The drive and power supply of an exercise seat sit in a bay at one end of its pipe frame. This part screens the end of that bay from behind. Heights are from the floor, widths from the frame's centre line.

- It is fixed to two upright pipes centred at ±124 mm. Each has pilot holes for 4.2 mm tapping screws at heights of 290 and 415 mm, on the rib that faces the bay.
- Below it, two capped frame posts at ±170 mm end at 261 mm.
- Above it, the deck's underside is at 450 mm.
- The bay's side panels are 309 mm apart inside. They end 56 mm short of the rib faces that this part is screwed to.
- The frame is 368 mm wide over its pipes.
- It carries no load but a knock, and is seen by visitors.
- Quantity: 5 a year.

With no load to carry, a flat sheet is enough. It is cut by laser from 1.5 mm 5052-H32 and powder coated, because it is on view.

The height is set by what lies above and below. From 264 to 448 mm, the sheet clears the capped posts by 3 mm and the deck by 2 mm. At 326 mm wide it reaches 8.5 mm past the inner face of each side panel, so from straight behind there is no view into the bay past its sides. From more than about 9° to one side there is, through the 54.5 mm between the sheet and the end of the side panel. Longer side panels would close that gap; this sheet does not.

Four 4.5 mm holes at ±124 mm take the 4.2 mm tapping screws, with a little play for the pipes' position. They are not placed evenly in height: they lie 66 mm below and 59 mm above the middle, so the panel has a right way up. The corners are rounded to 3 mm.

The model, in FreeCAD:

```python
"""Rear panel, drawn lying flat: +y is up, z = 0 is the face against the pipes, and the origin is the sheet's middle, 356 mm above the floor."""

import FreeCAD as App
import Part
from FreeCAD import Vector

SIDES = (-1, 1)
CLEAR = {2.5: 2.9, 3: 3.4, 4: 4.5, 5: 5.5, 6: 6.6, 8: 9, 10: 11, 12: 12.5}
FRAME_X = 170
FRONT_POST_Y = -246
LEG_Y = -200
MAST_X = FRAME_X - (LEG_Y - FRONT_POST_Y)
PANEL_T, PANEL_ZS, PANEL_HOLE_ZS = 1.5, (264, 448), (290, 415)
REAR_PANEL_HALF = 163


def span(ends):
    return ends[1] - ends[0]


def middle(ends):
    return (ends[0] + ends[1]) / 2


def through(shape, points, d):
    holes = [Part.makeCylinder(d / 2, PANEL_T + 2, Vector(x, y, -1)) for x, y in points]
    return shape.cut(holes)


def flat(width, depth, radius, thickness):
    plate = Part.makeBox(width, depth, thickness, Vector(-width / 2, -depth / 2, 0))
    corners = [e for e in plate.Edges if e.BoundBox.ZLength > thickness / 2]
    return plate.makeFillet(radius, corners)


width = 2 * REAR_PANEL_HALF
hole_xs = [s * MAST_X for s in SIDES]

part = flat(width, span(PANEL_ZS), 3, PANEL_T)
part = through(part, [(x, z - middle(PANEL_ZS)) for x in hole_xs for z in PANEL_HOLE_ZS], CLEAR[4])

result = part
Part.show(result)
```
